Two motors in the elbow of an industrial arm need a cover against dust and knocks, one to an arm, 600 a year. Positions are in mm from the elbow axis, x to the rear and z up. The housing's flat rim runs along x = -208 in front, z = 190 on top and x = -17 behind, joins a round of 191 diameter about the axis, and steps in under the front at z = 68. Nine M4 threaded holes lie at (-150, 184), (-60, 184), (-23, 130) and (-175, 74), and on a 179 circle at 40, -25, -85, -131 and -154 degrees from x toward z. One motor stands 46 above the rim on the axis. The cover may rise 90. Fitters remove it often.

The shape is a deep lobed shell, and 600 a year carry a mould, so I choose injection-moulded ABS. The wall is an even 3.5 mm. Corners are R2 inside and R5.5 outside, about the same centres, so the wall doesn't thicken there.

It rises 78 mm and leaves 28 mm over the taller motor. The side walls lean 2 degrees and the flutes about 1, and the mould parts at the rim. The top slopes down toward the front.

Long screws from the top would squeeze the shell. Instead, flutes of 13 mm and more run down the outside to 4 mm seats near the rim, so short M4 screws are reached with a straight key. R1 at the seats' roots eases the corner that the screws load. ABS cracks under threadlocker, so the screws must go in dry and be tightened lightly.

The model, in build123d:

```python
"""Elbow cover. Its origin is on the elbow axis, level with the housing's rim; X points to the rear, Y down (the brief's z is -Y) and Z out of the housing."""

import math
from dataclasses import dataclass, replace
from functools import cache
from build123d import *

PITCH = {3: 0.5, 4: 0.7, 5: 0.8, 6: 1, 8: 1.25, 10: 1.5, 12: 1.75, 16: 2}
TAP_DRILL = {3: 2.5, 4: 3.3, 5: 4.2, 6: 5, 8: 6.8, 10: 8.5, 12: 10.2, 16: 14}
CLEARANCE = {3: 3.4, 4: 4.5, 5: 5.5, 6: 6.6, 8: 9, 10: 11, 12: 13.5}
CAP_HEAD = {3: 5.5, 4: 7, 5: 8.5, 6: 10, 8: 13, 10: 16, 12: 18}  # ISO 4762
COUNTERBORE = {3: 6.5, 4: 8, 5: 9.5, 6: 11, 8: 14.5, 10: 18, 12: 20}
HEX_KEY = {3: 2.5, 4: 3, 5: 4, 6: 5, 8: 6, 10: 8, 12: 10}
SUNK_HEAD = 2.24  # ISO 10642, times the thread
DRAFT = 1.2  # the castings' walls lean by so much from their partings
WAYS = {"+X": (1, 0, 0), "-X": (-1, 0, 0), "+Y": (0, 1, 0), "-Y": (0, -1, 0), "+Z": (0, 0, 1), "-Z": (0, 0, -1)}


def facing(way, x=0, y=0, z=0):
    """The plane through a point that looks along a way."""
    return Plane((x, y, z), x_dir=(0, 1, 0) if "X" in way else (1, 0, 0), z_dir=WAYS[way])


def polar(radius, angle):
    return radius * math.cos(math.radians(angle)), radius * math.sin(math.radians(angle))


def circle(count, diameter, start=0):
    return [polar(diameter / 2, start + 360 * k / count) for k in range(count)]


def chamfered(profile):
    """(diameter, height) points; a third number breaks that corner by so much."""
    points = []
    for k, (d, z, *size) in enumerate(profile):
        if not size:
            points.append((d, z))
        for other in (profile[k - 1], profile[(k + 1) % len(profile)]) if size else ():
            share = size[0] / math.hypot((other[0] - d) / 2, other[1] - z)
            points.append((d + (other[0] - d) * share, z + (other[1] - z) * share))
    return points


def turned(profile, plane=Plane.XY):
    """A closed profile of (diameter, height) revolved about the plane's normal."""
    with BuildPart() as part:
        with BuildSketch(Plane.XZ):
            Polygon(*[(d / 2, z) for d, z in chamfered(profile)], align=None)
        revolve(axis=Axis.Z)
    return plane.location * part.part


def rod(plane, diameter, start, end):
    return Solid.make_cylinder(diameter / 2, abs(end - start), plane.offset(min(start, end)))


def brick(xs, ys, zs):
    return Solid.make_box(*(abs(b - a) for a, b in (xs, ys, zs)), Plane(tuple(map(min, (xs, ys, zs)))))


def outline(*points):
    """A polygon; a third number rounds that corner."""
    with BuildSketch() as sketch:
        Polygon(*[p[:2] for p in points], align=None)
        for x, y, radius in (p for p in points if len(p) == 3):
            fillet(sketch.vertices().sort_by_distance((x, y, 0))[0], radius)
    face = sketch.face()
    return face if face.normal_at().Z > 0 else -face


def inset(face, distance):
    shrunk = Face(face.outer_wire().offset_2d(-distance, kind=Kind.INTERSECTION))
    return shrunk if shrunk.normal_at().Z > 0 else -shrunk


def prism(face, plane, start, end):
    return Solid.extrude(plane.offset(start) * face, plane.z_dir * (end - start))


def drafted(face, plane, up, down=0, angle=DRAFT):
    """An outline that lies in a mould's parting, drawn to both sides with draft."""
    halves = [Solid.extrude_taper(side, plane.z_dir * height, angle) for side, height in ((plane * face, up), (-(plane * face), -down)) if height]
    return halves[0].fuse(*halves[1:]) if halves[1:] else halves[0]


def around(solid, plane, points):
    return [plane.location * Pos(*point) * solid for point in points]


@dataclass(frozen=True)
class Tapped:
    """Tapped holes; wall is the thickness that they go right through, if they do."""
    face: Plane
    points: list
    d: int
    thread: float
    wall: float = 0

    @property
    def drilled(self):
        return self.thread + 2 * PITCH[self.d]

    def rooms(self):
        if self.wall:
            return around(rod(Plane.XY, self.d, -self.wall, 0), self.face, self.points)
        core = TAP_DRILL[self.d]
        hole = turned([(0, 0), (self.d, 0), (self.d, -self.thread), (core, -self.thread), (core, -self.drilled), (0, -self.drilled - 0.18 * core)])
        return around(hole, self.face, self.points)

    def threads(self):
        ends = lambda point: [list(self.face.from_local_coords((*point, -z))) for z in (0, self.wall or self.thread)]
        return [{"male": False, "d": self.d, "pitch": PITCH[self.d], "from": a, "to": b} for a, b in map(ends, self.points)]


@dataclass(frozen=True)
class Screws:
    """A set of screws. The seat lies under their heads (level with sunk heads), grip above the tapped piece."""
    name: str
    seat: Plane
    points: list
    d: int
    length: int
    grip: float
    kind: str = "ISO4762"
    wall: float = 0
    lock: str = ""

    @property
    def tapped(self):
        return Tapped(self.seat.offset(-self.grip), self.points, self.d, self.length - self.grip + 1.6 * PITCH[self.d], self.wall)

    @property
    def places(self):
        return [self.seat.from_local_coords((*point, 0)) for point in self.points]

    def seen_from(self, plane):
        return replace(self, seat=Plane(plane.location.inverse() * self.seat.location))

    def passages(self, sunk=0):
        """Clearance holes, with counterbores so deep."""
        bore, head = CLEARANCE[self.d], SUNK_HEAD * self.d
        if self.kind == "ISO10642":
            mouth = [(0, 0), (head, 0), (bore, (bore - head) / 2)]
        else:
            mouth = [(0, sunk), (COUNTERBORE[self.d], sunk), (COUNTERBORE[self.d], 0), (bore, 0)] if sunk else [(0, 0), (bore, 0)]
        return around(turned([*mouth, (bore, -self.grip), (0, -self.grip)]), self.seat, self.points)

    def copies(self, link=Pos()):
        return [link * copy for copy in around(make_screw(self.kind, self.d, self.length), self.seat, self.points)]


BARREL_D = 196
BAY_FACE = 112
BAY_FRONT, BAY_BACK, BAY_TOP, BAY_STEP = -210, -15, 192, (-146, 66)
COVER_TOP, COVER_WALL, COVER_SLOPE, COVER_DRAFT = 190, 3.5, ((-146, 190), (-210, 136)), 2
COVER_CORNER, COVER_COVE = 2, 1  # radii: inside the cover's corners, and round its screws' seats
COVER, COVER_CIRCLE = facing("+Y", y=BAY_FACE), 179
COVER_POINTS = [(-150, 184), (-60, 184), (-23, 130), *(polar(COVER_CIRCLE / 2, a) for a in (40, -25, -85, -131, -154)), (-175, 74)]
COVER_SCREWS = Screws("Elbow cover screw", COVER.offset(4), [(x, -z) for x, z in COVER_POINTS], 4, 12, 4, lock=" with nylon patch")
FLUTE_D, FLUTES = 13, [*COVER_SCREWS.points, polar(COVER_CIRCLE / 2, 110)]  # the last flute has no screw


@cache
def bay_outline():
    """The housing's outline in the brief's x and z, 112 below the rim, where its casting's mould parts; draft draws it in by 2.35 up to the rim."""
    with BuildSketch() as sketch:
        add(outline((BAY_FRONT, BAY_TOP, 20), (BAY_FRONT, BAY_STEP[1], 16), BAY_STEP, (-146, 42, 14), (-70, -28), (BAY_BACK, -28), (BAY_BACK, BAY_TOP, 20)))
        Circle(BARREL_D / 2)
        for near in ((BAY_BACK, 98), (-99, 0), BAY_STEP):
            fillet(sketch.vertices().sort_by_distance(near)[0], 7)
    return sketch.face()


def creases(solid):
    """The edges at which two faces meet at an angle."""
    normals = {}
    for face in solid.faces():
        for edge in face.edges():
            normals.setdefault(edge, []).append(face.normal_at(edge @ 0.5))
    return [edge for edge, (one, *others) in normals.items() if others and one.get_angle(others[0]) > 5]


def cover_blank(wall=0):
    """The elbow cover's plain form, or that inside a wall; it opens toward -Z."""
    height, (high, low) = COVER_TOP - BAY_FACE, [(x, y - BAY_FACE) for x, y in COVER_SLOPE]
    rim = mirror(inset(bay_outline(), 2.4 + wall), Plane.XZ, mode=Mode.PRIVATE).faces()[0]
    with BuildPart() as body:
        add(drafted(rim if rim.normal_at().Z > 0 else -rim, Plane.XY, height - wall, angle=COVER_DRAFT))
        slope = Plane((high[0], 0, high[1]), z_dir=(low[1] - high[1], 0, high[0] - low[0]))
        split(bisect_by=slope.offset(-wall), keep=Keep.BOTTOM)
    return body.part


@cache
def cover_body(wall=0):
    """The cover's outside, or its room, with the flutes; the corners of both are rounded about the same centres, so that the wall stays even."""
    mouth, top = FLUTE_D + 2 * wall, COVER_TOP - BAY_FACE + 1
    flute = turned([(0, -1), (mouth, -1), (mouth + 3, top), (0, top)])
    with BuildPart() as body:
        add(cover_blank(wall))
        rim = body.faces().sort_by(Axis.Z)[0].outer_wire()
        outward = lambda point: rim.closest_points(Vertex(*point, 0))[0] - Vector(point)
        add([Plane(point, x_dir=outward(point), z_dir=(0, 0, 1)).location * flute for point in FLUTES], mode=Mode.SUBTRACT)
        fillet([edge for edge in creases(body.part) if edge.center().Z > 1], COVER_CORNER + COVER_WALL - wall)
    return body.part


def hexagon(across):
    return outline(*circle(6, across / math.cos(math.pi / 6)))


@cache
def make_screw(kind, d, length):
    tip = [(d, -length, min(0.12 * d, 0.6)), (0, -length)]
    head, top, key = {
        "ISO4762": ([(0, d), (CAP_HEAD[d], d, 0.1 * d), (CAP_HEAD[d], 0), (d, 0)], d, HEX_KEY[d]),
        "ISO7380": ([(0, 0.55 * d), (d, 0.55 * d), (1.6 * d, 0.32 * d), (1.9 * d, 0.08 * d), (1.9 * d, 0), (d, 0)], 0.55 * d, 0.62 * d),
        "ISO10642": ([(0, 0), (SUNK_HEAD * d, 0), (d, (1 - SUNK_HEAD) * d / 2)], 0, 0.62 * d),
        "ISO4026": ([(0, 0), (d, 0)], 0, d / 2)}[kind]
    with BuildPart() as screw:
        add(turned(head + tip))
        add(prism(hexagon(key), Plane.XY, top - (0.55 if kind == "ISO4762" else 0.4) * d, top), mode=Mode.SUBTRACT)
    return screw.part


blank = cover_blank()
plan = blank.bounding_box()
with BuildPart() as cover:
    add(cover_body())
    add(brick((plan.min.X - 5, plan.max.X + 5), (plan.min.Y - 5, plan.max.Y + 5), (0, COVER_SCREWS.grip)))  # the flutes' floors
    fillet(cover.faces().filter_by(Plane.XY).sort_by(Axis.Z)[1].inner_wires()[0].edges(), COVER_COVE)
    add(blank, mode=Mode.INTERSECT)
    add(cover_body(COVER_WALL), mode=Mode.SUBTRACT)
    add(COVER_SCREWS.seen_from(COVER).passages(), mode=Mode.SUBTRACT)

result = cover.part
```
